Two motor leads, 4.5 and 4 mm thick, must cross a robot's wrist joint that swings 215°. Design the fixed tray that guides them; 300 a year.

Datum: the joint's axis on the arm's flat side face, X toward the elbow but leaning 4° from the arm's centreline toward +Y, Z outward. A drum turns on the axis. It winds the leads one on the other, their middle at 40 mm radius, and its flange is 42 mm in radius. The leads run on to and off the drum at its +Y side.

The face is solid back to about X = 92. Behind that is a recess, from which the leads rise side by side, 4.6 mm apart, to a flat clip at (74, 24.3). The clip's M3 screw is at (74, 14.3). Further M3 holes are at (−47, 17.1) and (43.3, −25).

A cover leaves 11 mm of height and, behind X = 60, room from Y = −12 to 45. Moving bends need a radius of five lead diameters, still ones three.

Over 215° the drum takes up 40 × 3.75 = 150 mm of lead. If the leads fold back in a U, its bend rolls only half of that, 75 mm, and nothing is twisted.

I give the bend 23 mm radius, five times the thicker lead. It rolls between X = 96 and 171, in a channel 51 mm wide that ends 3 mm beyond the bend's farthest reach. From the bend's lower run the leads make a still turn of 14 mm radius to the clip, then drop through a window in the floor to the recess.

Stacked, the leads are 8.5 mm high. On a 1.5 mm floor that makes the tray 10 mm tall, 1 mm under the cover. Round the drum the floor is cut away at 42.5 mm radius, half a millimetre off the flange, and a 1.5 mm ring keeps the leads on.

Two ears and the clip's own screw hold the tray. Its thin walls and curved ways suit printed PA12, which is also kind to the leads' sheaths.

The part in CadQuery (millimetres):

```python
"""Lead guide. A tray on the arm's side face, closed by a cover: a ring round the drum, the rolling loop's room, and a still turn to the clip and down to the recess."""

import math
import cadquery as cq

WRIST_UP, WRIST_DOWN = 105, 110  # the wrist joint's range in degrees, from straight
METRIC = {3: (0.5, 3.4, 5.5, 2.5), 4: (0.7, 4.5, 7, 3), 5: (0.8, 5.5, 8.5, 4), 6: (1, 6.6, 10, 5), 8: (1.25, 9, 13, 6), 10: (1.5, 11, 16, 8), 14: (2, 15.5, 21, 12)}
LEAD_CLIP = (9.4, 4.6, 8, 1.2)
LEAD_CLIP_SCREW = 10
LEAD_DRUM = 40
LEAD_BEND = 23
LOOP_WOUND = 96
LEAD_WAY, LEAD_WALL, LEAD_GUIDE_HEIGHT, LEAD_EARS = 5, 1.5, 10, ((50, 160), (50, -30))  # the ears' radii and angles
LEAD_TURNS, LEAD_PITCH, LEAD_RETURN, LEAD_WINDOW = (14, 15.5), 4.6, 66, (89, 110)  # radius of the thicker lead's still turn (15.5 is not used here); the leads' spacing at the clip; along X, the turn's centre and the window's ends


def polar(r, angle):
    return r * math.cos(math.radians(angle)), r * math.sin(math.radians(angle))


LOOP_MIDDLE, LOOP_LOW = LEAD_DRUM - LEAD_BEND, LEAD_DRUM - 2 * LEAD_BEND
LOOP_UNWOUND = LOOP_WOUND + LEAD_DRUM * math.radians(WRIST_DOWN + WRIST_UP) / 2
GUIDE_CLIP = (LEAD_RETURN + LEAD_CLIP[2], LOOP_LOW + 2 * LEAD_TURNS[0] + LEAD_PITCH / 2)
LEAD_GUIDE_HOLES = [(GUIDE_CLIP[0], GUIDE_CLIP[1] - LEAD_CLIP_SCREW), *(polar(*at) for at in LEAD_EARS)]

half, power, clip_y = LEAD_WAY / 2, LEAD_TURNS[0], GUIDE_CLIP[1]
room, end, encoder = LEAD_BEND + half, LOOP_UNWOUND + 3, power + LEAD_PITCH / 2

# the outside: drum ring, loop room and ears
guide = cq.Workplane("XY").circle(LEAD_DRUM + half + LEAD_WALL).extrude(LEAD_GUIDE_HEIGHT)
guide = guide.union(
    cq.Workplane("XY")
    .moveTo(end / 2, LOOP_MIDDLE)
    .slot2D(end + 2 * (room + LEAD_WALL), 2 * (room + LEAD_WALL))
    .extrude(LEAD_GUIDE_HEIGHT)
)
for radius, angle in LEAD_EARS:
    guide = guide.union(
        cq.Workplane("XY").moveTo(*polar(radius - 4, angle)).slot2D(16, 8, angle).extrude(LEAD_WALL + 2)
    )

# the leads' way above the floor: the still turn, then the loop's room and the straights
floor = cq.Workplane("XY", origin=(0, 0, LEAD_WALL))
way = (
    floor.moveTo(LEAD_RETURN, LOOP_LOW + encoder)
    .circle(encoder + half)
    .moveTo(LEAD_RETURN, LOOP_LOW + power)
    .circle(power - half)
    .extrude(LEAD_GUIDE_HEIGHT)
)
way = way.cut(
    cq.Workplane("XY", origin=(0, 0, LEAD_WALL))
    .moveTo(LEAD_RETURN, LOOP_LOW)
    .rect(LOOP_WOUND - LEAD_RETURN, LEAD_DRUM - LOOP_LOW, centered=False)
    .extrude(LEAD_GUIDE_HEIGHT)
)
way = way.union(
    cq.Workplane("XY", origin=(0, 0, LEAD_WALL))
    .moveTo((LOOP_WOUND + room + end) / 2, LOOP_MIDDLE)
    .slot2D(end - LOOP_WOUND + room, 2 * room)
    .extrude(LEAD_GUIDE_HEIGHT)
)
for x0, y0, x1, y1 in (
    (0, LEAD_DRUM - half, end, LEAD_DRUM + half),
    (LEAD_RETURN, LOOP_LOW - half, end, LOOP_LOW + half),
    (LOOP_WOUND - 2, LOOP_LOW, end, LEAD_DRUM),
    (LEAD_RETURN, clip_y - 14.5, end, clip_y + 7),
):
    way = way.union(
        cq.Workplane("XY", origin=(0, 0, LEAD_WALL))
        .moveTo(x0, y0)
        .rect(x1 - x0, y1 - y0, centered=False)
        .extrude(LEAD_GUIDE_HEIGHT)
    )
guide = guide.cut(way)

# through the floor: drum, window and screw holes
window = (
    cq.Workplane("XY")
    .moveTo(sum(LEAD_WINDOW) / 2, clip_y)
    .rect(LEAD_WINDOW[1] - LEAD_WINDOW[0], LEAD_PITCH + LEAD_WAY + 1)
    .extrude(LEAD_GUIDE_HEIGHT)
    .edges("|Z")
    .fillet(2)
)
guide = (
    guide.cut(cq.Workplane("XY").circle(LEAD_DRUM + half).extrude(LEAD_GUIDE_HEIGHT))
    .cut(window)
    .cut(cq.Workplane("XY").pushPoints(LEAD_GUIDE_HOLES).circle(METRIC[3][1] / 2).extrude(LEAD_GUIDE_HEIGHT))
)

result = guide
```
